Balls of 40 mm can arch over the outlet of a launcher's bowl and stop the feed, so a paddle turning at up to 30 rpm has to disturb them without cracking a ball or stalling the drive. It goes on the end of an upright 7.95 mm shaft, which has a flat 20 mm long, 3.5 mm from its axis. Taking the shaft's top end as datum, the 44 mm outlet's axis is 60 mm to one side; the bowl's floor is about 29 mm below the datum at the shaft, and on the side away from the outlet it climbs to about 15 mm below at a radius of 53 mm. Users must be able to pull the paddle off by hand to remove the bowl. Quantity: 3,000 a year, indoors.

Softness does most of the work here. TPU fingers fold when a ball wedges, which spares both the ball and the drive, and the same give makes a push fit that a hand can undo. It moulds in one piece.

The outlet's near edge is 60 − 22 = 38 mm from the shaft. Two fingers of 53 mm reach therefore pass 15 mm over it, enough to nudge the balls that lean on each other there. They are 3.6 mm thick, and taper from 16 mm high at the hub to 7 mm at the tip. The taper is all on the underside, because the floor climbs: the tips run 9 mm below the datum, where the floor is at 15 mm.

The hub's bore is 0.3 mm under the shaft and has a matching flat, so it grips and drives without a screw. It is 18 mm deep and closed by 2 mm on top, which sets the paddle's height on the shaft's end. The TPU must be no harder than Shore 85A. With a modulus of about 13 MPa the bore then presses with 0.22 MPa on 450 mm² of shaft, and at a friction of 0.5 the paddle comes off at about 50 N; at 95A it would take about 170 N, too much for many hands.

The model, in CadQuery:

```python
"""Stirrer paddle. Soft, and pushed onto the shaft's flat by hand, so that the bowl lifts off without a tool.

z = 0 is the hub's underside, 18 mm below the shaft's top end. STIRRER_TOP and PADDLE_Z are heights above the floor that the launcher stands on.
"""

import math
import cadquery as cq

DRAFT = 1
FINE_DRAFT = 0.6
JOURNAL_D = 7.95
HUB_D = 16
STIRRER_TOP = 450
PADDLE_Z = 432
PADDLE_H = 20
PADDLE_R = 53  # the fingers sweep over the bowl's throat
FINGER = (3.6, 16, 7)  # thickness, height at the root and at the tip
PADDLE_FLAT = 3.5  # from the shaft's axis


def lean(height, draft=DRAFT):
    return abs(height) * math.tan(math.radians(draft))


thick, root, tip = FINGER

# Fingers, thinner toward the underside
section = cq.Sketch().rect(thick, 2 * PADDLE_R).vertices().fillet(1.5)
side_view = (
    cq.Workplane("YZ")
    .polyline([
        (-PADDLE_R, root),
        (-PADDLE_R, root - tip),
        (-HUB_D / 2, 0),
        (HUB_D / 2, 0),
        (PADDLE_R, root - tip),
        (PADDLE_R, root),
    ])
    .close()
    .extrude(thick, both=True)
)
fingers = (
    cq.Workplane("XY", origin=(0, 0, root))
    .workplane(invert=True)
    .placeSketch(section)
    .extrude(root, taper=DRAFT)
    .intersect(side_view)
)

# Hub, widest at the top of the fingers
hub_r = (HUB_D - 0.4) / 2
hub = (
    cq.Workplane("XZ")
    .polyline([
        (0, 0),
        (hub_r - lean(root, FINE_DRAFT), 0),
        (hub_r, root),
        (hub_r - lean(PADDLE_H - root, FINE_DRAFT), PADDLE_H),
        (0, PADDLE_H),
    ])
    .close()
    .revolve(360, (0, 0, 0), (0, 1, 0))
)

# Blind bore with the shaft's flat
bore_r = JOURNAL_D / 2 - 0.15
flat = PADDLE_FLAT - 0.15
half_flat = math.sqrt(bore_r**2 - flat**2)
bore = (
    cq.Workplane("XY")
    .moveTo(flat, -half_flat)
    .lineTo(flat, half_flat)
    .threePointArc((-bore_r, 0), (flat, -half_flat))
    .close()
    .extrude(STIRRER_TOP - PADDLE_Z)
)

result = fingers.union(hub).cut(bore)
```
